Safety scanners hang at two corners of our robot, where feet and trolleys hit first. Each needs a guard that takes the knock, 200 N at its lower end, without blocking the view.

Datum: the scanner's vertical axis, heights from the floor. The scanner is 106 mm across and reaches from 122 to 277 mm. It looks out through its hood, 122 to 181 mm high, over 275° centred on the front. Its flat back is 64 mm behind the axis, with four M5 threads at 28 mm either side, 195 and 218 high. Two 15 mm plugs leave the back at 14 mm either side, 268 and 250 high.

A steel hanger, 94 wide with its lower edge at 186, stands against the guard's back; the scanner screws pass through both. The hanger's flange is above, its underside at 323. 200 a year.

The scanner needs cover above and below but an open front, so the guard is a C: a back plate with a round lip at each end. One laser-cut blank and two bends make it, in S235 to suit the weld to the hanger, then powder coat.

The back plate decides the view. At 86 mm wide and 64 mm behind the axis it hides atan(43/64) = 34° either side of straight back, 68° in all. That leaves 292° free for the 275° scan.

The lower lip has a 54 mm radius, 1 mm more than the scanner, and 8 mm of air under the hood. The upper one has 59 mm and 16 mm of air, so a trolley's upright meets steel first.

A 200 N knock from the front on the lower lip acts 74 mm below the hanger. In 3.04 mm sheet, 86 mm wide, that is 14.7 Nm and 111 MPa, under half the yield. A 50 × 44 mm opening passes both plugs, and four 5.5 mm holes the screws.

The part in CadQuery (millimetres):

```python
"""Scanner guard."""

import cadquery as cq

T11 = 3.04
SIDES = (-1, 1)
CLEAR = {3: 3.4, 4: 4.5, 5: 5.5, 6: 6.6, 8: 9}
SCANNER_R = 53
SCANNER_BACK = 64
GUARD_Z = 111
CAP_Z = 296
CAP_R = 59
HANGER_W = 94

SCANNER_SCREWS = [(s * 28, z) for s in SIDES for z in (195, 218)]


def bent_block(x0, x1, width, z0, z1, r):
    """A block with its two back edges rounded."""
    return (
        cq.Workplane("XY", origin=(x0, 0, z0))
        .box(x1 - x0, width, z1 - z0, centered=(False, True, False))
        .edges("|Y and <X")
        .fillet(r)
    )


def leaf(z, r):
    """A flange with a round front, on top of height z."""
    return (
        cq.Workplane("XY", origin=(0, 0, z))
        .moveTo(0, r)
        .lineTo(14 - reach, r - 2)
        .lineTo(2 - reach, half)
        .lineTo(-reach, half)
        .lineTo(-reach, -half)
        .lineTo(2 - reach, -half)
        .lineTo(14 - reach, 2 - r)
        .lineTo(0, -r)
        .threePointArc((r, 0), (0, r))
        .close()
        .extrude(T11)
    )


half = HANGER_W / 2 - 4
reach = SCANNER_BACK - T11

# back sheet with its two bends
guard = bent_block(-SCANNER_BACK - T11, 2 - reach, 2 * half, GUARD_Z, CAP_Z, 2 * T11).cut(
    bent_block(-SCANNER_BACK, 2 - reach, 2 * half, GUARD_Z + T11, CAP_Z - T11, T11)
)

# top and bottom flanges
guard = guard.union(leaf(CAP_Z - T11, CAP_R)).union(leaf(GUARD_Z, SCANNER_R + 1))

# scanner openings
back = cq.Workplane("YZ", origin=(-SCANNER_BACK - T11, 0, 0))
screws = back.pushPoints(SCANNER_SCREWS).circle(CLEAR[5] / 2).extrude(T11)
window = back.center(0, 257).rect(50, 44).extrude(T11).edges("|X").fillet(6)

result = guard.cut(screws).cut(window)
```
